At each rear upper corner of a control cabinet, three rounded edges run together at right angles: one from the rear wall, one from the side, one from the roof. All are 2 mm steel sheet with an outside radius of 85 mm, and their centre lines meet in one point. A piece is needed to close the gap between their ends so that the corner is smooth to the hand, tight to IP54 and can be welded and dressed flush. It carries nothing but an occasional knock. Two corners per cabinet make 60 pieces a year.

Three equal curves that meet at right angles leave an eighth of a ball, 85 mm in outside radius and 83 inside. A flat or folded patch would show edges, and beating 60 of them by hand gives 60 different corners, so one small punch and die is justified. The blank is three-cornered 2 mm DC01, like the walls, so the welds join equal thickness.

The pressing direction matters most. Along the ball's diagonal all three edges lie alike, and no part of the dome is steeper than 55 degrees to the blank. It forms in a single draw and comes off the punch freely.

The edges are then trimmed along the same stroke. They are therefore not square to the sheet, which leaves a small vee against each neighbour for the weld.

CAD program (CadQuery, mm):

```python
"""Ball corner."""

import cadquery as cq

SKIRT_R = 85
SHEET = 2
CAB_IN = SKIRT_R - SHEET
BALL = cq.Plane((0, 0, 0), (1, -1, 0), (1, 1, 1))  # a ball corner is pressed along its diagonal

octant = cq.Solid.makeSphere(CAB_IN, angleDegrees1=0, angleDegrees2=90, angleDegrees3=90)
inside = cq.Workplane(obj=BALL.toLocalCoords(octant)).faces("%SPHERE").val()

# trimmed along the stroke, which leaves a vee for the weld
corner = cq.Workplane(obj=cq.Solid.extrudeLinear(inside, cq.Vector(0, 0, 4 * SHEET)))
corner = corner.intersect(cq.Workplane("YZ").sphere(SKIRT_R))

result = corner
```
